- Middle gear of a three-stage reduction: takes 10:3 from the gear before it and drives the output gear at 4:1.
- Turns freely on a fixed pin of 2.02 mm, between thrust faces at z = 0 and z = 6.0.
- Driven by a 12-tooth pinion, module 0.5, 20°, shifted +0.35, at 13 mm centres; its teeth reach from z = -0.6 to 3.7.
- Drives a 44-tooth gear, shifted -0.4, at 13.75 mm centres, from z = 2.8 to 5.8.
- The output shaft, 5.96 across, stands on that gear's axis and passes the whole height.
- Peak output torque 0.98 N m, both directions; about 990 rpm when free.
- Lithium grease, warm gearbox.
- 30,000 a year.

The ratios call for 40 teeth on the wheel and 11 on the pinion. At peak the pinion carries 0.98 N m / 11 mm = 89 N, so it wants hardened steel and the full 3 mm of the output gear's face.

The pinion runs directly into the wheel's side, and a hob would have no room to run out there. Metal injection moulding forms both sets of teeth as one piece, with no joint to slip.

The wheel is 2 mm wide and ends 0.7 below the output gear. Its tips pass the output shaft with about 0.45 mm to spare. The pinion is shifted out by 0.4, which thickens its roots and leaves 1.26 mm of steel between root and bore. The total height of 5.8 leaves 0.2 of float. The bore is 2.13, loose on its pin by 0.11, to allow for movement in hardening; the price is some extra play in the mesh.

CAD program (CadQuery, mm):

```python
"""Second cluster gear."""

from math import acos, cos, degrees, pi, radians, sin, tan
import cadquery as cq

SMALL_LEAD_IN = 0.2
MODULE, PRESSURE_ANGLE, BACKLASH, ROOT_ROUND = 0.5, 20, 0.06, 0.1
PINION_TEETH, WHEEL_TEETH = (12, 12, 11), (36, 40, 44)
SHIFT = (0.35, 0.35, 0.4)  # out on each pinion and in on its wheel
WHEEL_W = (1.5, 2, 3)
CLUSTER_H, CLUSTER_BORE = 5.8, 2.13  # as hardened, with play on the pin for what the quench moves


def polar(r, angle):
    return r * cos(radians(angle)), r * sin(radians(angle))


def gear_outline(teeth, shift, z=0):
    """Involute spur teeth with rounded roots; the first tooth lies on +X."""
    pitch, angle = MODULE * teeth / 2, radians(PRESSURE_ANGLE)
    base, tip, root = pitch * cos(angle), pitch + MODULE * (1 + shift), pitch - MODULE * (1.25 - shift)
    thickness = MODULE * (pi / 2 + 2 * shift * tan(angle)) - BACKLASH / 2
    foot = root + ROOT_ROUND
    start = max(base, foot)

    def half(r):
        roll = acos(min(base / r, 1))
        return degrees(thickness / (2 * pitch) + tan(angle) - angle - tan(roll) + roll)

    radii = [start + (tip - start) * (k / 4) ** 1.5 for k in range(5)]
    step = 360 / teeth
    gear = cq.Workplane("XY", origin=(0, 0, z)).moveTo(*polar(foot, -half(start)))
    for a in (k * step for k in range(teeth)):
        if start > foot:
            gear = gear.lineTo(*polar(start, a - half(start)))
        gear = (
            gear.spline([polar(r, a - half(r)) for r in radii[1:]], includeCurrent=True)
            .threePointArc(polar(tip, a), polar(tip, a + half(tip)))
            .spline([polar(r, a + half(r)) for r in radii[-2::-1]], includeCurrent=True)
        )
        if start > foot:
            gear = gear.lineTo(*polar(foot, a + half(start)))
        gear = gear.threePointArc(polar(root, a + step / 2), polar(foot, a + step - half(start)))
    return gear.close()


def hole(d, top, bottom, lead):
    """The room of a hole along Z, with a 45 degree lead-in at either mouth."""
    return (
        cq.Workplane("XZ")
        .polyline([
            (0, bottom),
            (d / 2 + lead, bottom),
            (d / 2, bottom + lead),
            (d / 2, top - lead),
            (d / 2 + lead, top),
            (0, top),
        ])
        .close()
        .revolve(360, (0, 0), (0, 1))
    )


stage = 1

wheel = gear_outline(WHEEL_TEETH[stage], -SHIFT[stage]).extrude(WHEEL_W[stage])
pinion = gear_outline(PINION_TEETH[stage + 1], SHIFT[stage + 1], WHEEL_W[stage]).extrude(CLUSTER_H - WHEEL_W[stage])

result = wheel.union(pinion).cut(hole(CLUSTER_BORE, CLUSTER_H, 0, SMALL_LEAD_IN))
```
